Four of these pins couple a hip reamer's cutting head to its driver. The head has a flat cross, 4 mm thick with arms 5 mm wide, which is laid on the driver's face and twisted 16° until each arm meets a pin. The pins then drive it and keep it from falling off. Each pin's axis lies 9 mm out along its arm and 5.05 mm beside the arm's middle line. Its seat is a 4 mm hole through the driver's disc, 6.6 mm thick. The drive's 12 N m is shared by all four. When the cross is twisted back, its nearest edge is 4.76 mm from the pin's axis, and must pass. The tool is washed and steamed after each operation. Annual need: 1,200.

At 12 N m each pin takes 12,000 / (4 x 9) = 333 N from the arm's side. That needs a hard flank, so the pin is stainless 420, hardened after turning; it also stands washing and steam.

Three diameters do three jobs. The shank, 4.02 mm and 6 mm long, is ground and pressed into the driver, where it ends short of the disc's back. With the load halfway up the arm, it sees about 105 MPa in bending. The 5 mm collar drives: its side is 0.05 mm from the arm, and its step seats the pin at the right height. It is 4.2 mm high, which lets the 4 mm cross slide under the head.

The head is 9 mm across and 2 mm thick. It covers almost 2 mm of the arm when coupled, yet clears the cross by about 0.3 mm when that is twisted back.

The part in FreeCAD (millimetres):

```python
"""Bayonet pin."""

import FreeCAD as App
import Part
from FreeCAD import Vector

TIGHT = 0.008


def turned(*corners):
    """Revolves (diameter, z) corners about z."""
    points = [Vector(d / 2, 0, z) for d, z in corners]
    face = Part.Face(Part.makePolygon(points + points[:1]))
    return face.revolve(Vector(0, 0, 0), Vector(0, 0, 1), 360)


CROSSBAR = 4
BAYONET = (4, 5, 9)

(shank, collar, head), neck = BAYONET, CROSSBAR + 0.2
edge = 0.3
pin = turned(
    (0, -6),
    (shank + 3 * TIGHT - 2 * edge, -6),
    (shank + 3 * TIGHT, -6 + edge),
    (shank + 3 * TIGHT, 0),
    (collar, 0),
    (collar, neck),
    (head - 2 * edge, neck),
    (head, neck + edge),
    (head, neck + 2 - edge),
    (head - 2 * edge, neck + 2),
    (0, neck + 2),
)

result = pin
Part.show(result)
```
